The water tank of a window cleaning robot is filled through a mouth on its top. The user opens and shuts it with wet fingers, and must not be able to lose the plug.

All positions run along the tank from the mouth's axis:
- Mouth: 14 mm across, with a neck that ends 5 mm below the seat.
- Seat: flat, drop-shaped, leaning 5.5° from square to the mouth's axis, with its head higher than its tail; from +10.5 mm to −22.3 mm, 23 mm wide at its head.
- Hole for a tether: 2.8 mm, at −17.5 mm, through a wall 1.8 mm thick.
- Air vent: 1 mm, at +11.5 mm, just beyond the seat. It must stay open to the air, but sheltered.

The robot works upright on the pane, so water stands against the plug. The head is only a few centimetres. Quantity: 100,000 a year.

Silicone seals a moulded mouth without a separate ring, and bends enough for flap, stopper and tether to be one pressed piece.

The stopper is 14.6 mm across in the 14 mm mouth. It is hollow, with a wall of 1.75 mm, so it yields as it goes in. A bead 15.2 mm across snaps under the end of the neck and keeps it shut.

The flap is 1.8 mm thick and 34 mm long, and leans with the seat. At the front its tab reaches 2 mm past the seat, which gives a fingernail a hold. The tab also roofs the vent, with an air gap below it. At the tail a 3.2 mm stud fills the tether hole, and its 4.2 mm barb stays behind the wall when the plug hangs open.

The back has a drop-shaped dimple, 0.25 mm deep.

CAD program (OpenSCAD, mm):

```openscad
// Fill plug, drawn in its place on the robot.
//
// The glass is z = 0 and the robot's middle is y = 0. The mouth's axis stands at y = FILL_Y and meets the seat at z = FILL_Z.

$fn = 96;

TOP_Z = 80;
CROWN_ALONG = 0.00073;
CROWN_ENDS = 1.15e-8;
TANK_WALL = 1.8;
FILL_Y = -77.5;
FILL_D = 14;
FILL_PAD = 2;
FILL_LEAN = 5.5;
FILL_NECK = 5;
TETHER_Y = -95;
PLUG_T = 1.8;
PLUG_SQUEEZE = 0.3;
PLUG_ROUND = 0.6;
TETHER_D = 2.8;
DIMPLE_Y = -1;
DIMPLE_R = 2.7;
DIMPLE_L = 6;
DIMPLE_DEPTH = 0.25;
ARC_STEPS = 12;
eps = 0.01;

// Height of the crown along the robot's middle
function crown(y) = TOP_Z - CROWN_ALONG * y * y - CROWN_ENDS * pow(y, 4);

FILL_Z = crown(FILL_Y) + FILL_PAD;

tether_z = FILL_Z + (TETHER_Y - FILL_Y) * tan(FILL_LEAN) - TANK_WALL - 0.3;
r = FILL_D / 2 + PLUG_SQUEEZE;
bead = FILL_Z - FILL_NECK - 0.1;
stud = TETHER_D / 2 + 0.2;

// The flap's corners: x, y, rounding
right = [[4.6, -21.4, 3], [11.8, -1.5, 11], [9, 6.2, 6], [4, 9.6, 2], [3.6, 12.6, 1.6]];
corners = concat(right, [for (i = [len(right) - 1:-1:0]) [-right[i].x, right[i].y, right[i].z]]);

function xy(p) = [p.x, p.y];
function unit(v) = v / norm(v);

// Arc at corner q between its neighbours p and n, on an outline drawn in by inset
function corner_arc(p, q, n, inset) =
    let (
        u = unit(xy(q) - xy(p)),
        v = unit(xy(n) - xy(q)),
        turn = atan2(cross(u, v), u * v),
        side = sign(turn),
        centre = xy(q) + unit(v - u) * q.z / cos(turn / 2),
        start = atan2(u.y, u.x) - 90 * side,
        radius = q.z - side * inset
    )
    [for (i = [0:ARC_STEPS])
        let (a = start + turn * i / ARC_STEPS)
        centre + radius * [cos(a), sin(a)]];

function outline(inset) =
    let (n = len(corners))
    [for (i = [0:n - 1])
        each corner_arc(corners[(i + n - 1) % n], corners[i], corners[(i + 1) % n], inset)];

// A solid of revolution about z through [radius, z] corners
module turned(section) {
    rotate_extrude() polygon(section);
}

module on_fill_plane() {
    translate([0, FILL_Y, FILL_Z]) rotate([FILL_LEAN, 0, 0]) children();
}

// Flap with its lower and upper edges rounded
module flap() {
    // Inset and height of each outline, from the bottom up
    levels = concat(
        [for (i = [0:ARC_STEPS])
            let (a = 90 * i / ARC_STEPS)
            [PLUG_ROUND * (1 - sin(a)), PLUG_ROUND * (1 - cos(a))]],
        [for (i = [0:ARC_STEPS])
            let (a = 90 * i / ARC_STEPS)
            [PLUG_ROUND * (1 - cos(a)), PLUG_T - PLUG_ROUND * (1 - sin(a))]]
    );
    n = len(corners) * (ARC_STEPS + 1);
    last = len(levels) - 1;
    top = last * n;

    // The faces at the bottom and top are strips between the left and right sides
    bottom_faces = [for (i = [0:n / 2 - 2])
        each [[i, i + 1, n - 2 - i], [i, n - 2 - i, n - 1 - i]]];
    top_faces = [for (f = bottom_faces) [top + f[2], top + f[1], top + f[0]]];
    side_faces = [for (k = [0:last - 1], i = [0:n - 1])
        let (
            j = (i + 1) % n,
            low = k * n,
            high = low + n
        )
        each [[low + i, high + i, high + j], [low + i, high + j, low + j]]];

    polyhedron(
        points = [for (level = levels) each [for (p = outline(level[0])) [p.x, p.y, level[1]]]],
        faces = concat(bottom_faces, side_faces, top_faces),
        convexity = 4
    );
}

// The drop-shaped dimple in its back
module dimple() {
    a = acos(DIMPLE_R / DIMPLE_L);
    touch = DIMPLE_R * [sin(a), cos(a)];
    translate([0, DIMPLE_Y, PLUG_T - DIMPLE_DEPTH])
        linear_extrude(DIMPLE_DEPTH + eps)
            hull() {
                circle(DIMPLE_R);
                polygon([[0, DIMPLE_L], [-touch.x, touch.y], touch]);
            }
}

// Hollow stopper, whose bead snaps under the neck, and the tether's stud
module stopper_and_stud() {
    difference() {
        union() {
            translate([0, FILL_Y, 0])
                turned([
                    [r - 1.75, FILL_Z + 3], [r, FILL_Z + 3], [r, bead],
                    [r + 0.3, bead - 0.2], [r - 0.7, bead - 1.8], [r - 1.6, bead - 1.8]
                ]);
            translate([0, TETHER_Y, 0])
                turned([
                    [0, TOP_Z], [stud, TOP_Z], [stud, tether_z],
                    [stud + 0.5, tether_z], [0.9, tether_z - 2.6], [0, tether_z - 2.6]
                ]);
        }
        // Both end inside the flap
        on_fill_plane() translate([-30, -30, 0.5]) cube([60, 60, 10]);
    }
}

union() {
    on_fill_plane()
        difference() {
            flap();
            dimple();
        }
    stopper_and_stud();
}
```
